Between a robot vacuum's filter frame and the rear wall of its dust bin, this gasket keeps unfiltered air from slipping past the filter. The frame's sealing face measures 99.7 x 44.4 mm, with an opening of 93.6 x 38.3 mm in its middle; the bin's wall lies parallel to it, 1.35 mm away. The frame slides in from above between two rails 100.3 mm apart, and the gasket travels with it. Lips on the rails keep the frame from moving away from the wall; they touch it at the foot and, because of the moulding's draft, stand 0.8 mm clear of it at the top. Suction behind the filter reaches 5,000 Pa. Owners take the filter out for cleaning, so the seal must spring back each time. Plan for 30,000 a year.

A gap of 1.35 mm, opened and closed by hand, suits a soft foam that is squeezed a little. The gasket is cut from 2 mm sheet on a steel-rule die, a cheap tool for a flat ring. In place it is pressed together by 0.65 mm at the foot, a third of its thickness, which takes up small errors in both faces without making the frame hard to slide in. At the top the lips leave the frame 0.8 mm of play, more than the squeeze, so with the fan off the foam can push it forward until it is slack there. The seal at the top relies on the suction, which draws the frame back toward the wall.

Its outline is 100 x 44.7 mm with 2.5 mm corners, so it covers the frame's face to the edge and still passes between the rails. The band is 2.5 mm wide. That puts its inner edge 0.7 mm back from the frame's opening, and no foam hangs into the air stream.

If the filter clogs, the suction on the area inside the gasket pulls the frame toward the wall with up to 0.005 x 95 x 39.7 = 19 N, which tightens the seal.

The part in FreeCAD (millimetres):

```python
"""Filter gasket."""

import FreeCAD as App
import Part
from FreeCAD import Vector

WALL = 2
WELL_Z = 29.5
BIN_WALL = 1.6
BIN_FLOOR = WELL_Z + WALL + BIN_WALL
GASKET_T = 2
FILTER = (-38, BIN_FLOOR, 62, 77.8)
FILTER_SIZE = (FILTER[2] - FILTER[0], FILTER[3] - FILTER[1])


def rounded_box(length, width, height, radius):
    box = Part.makeBox(length, width, height, Vector(-length / 2, -width / 2, 0))
    upright = [e for e in box.Edges if e.BoundBox.ZLength > height / 2]
    return box.makeFillet(radius, upright)


frame = rounded_box(FILTER_SIZE[0], FILTER_SIZE[1], GASKET_T, 2.5)
frame = frame.cut(rounded_box(FILTER_SIZE[0] - 5, FILTER_SIZE[1] - 5, GASKET_T, 1))

result = frame
Part.show(result)
```
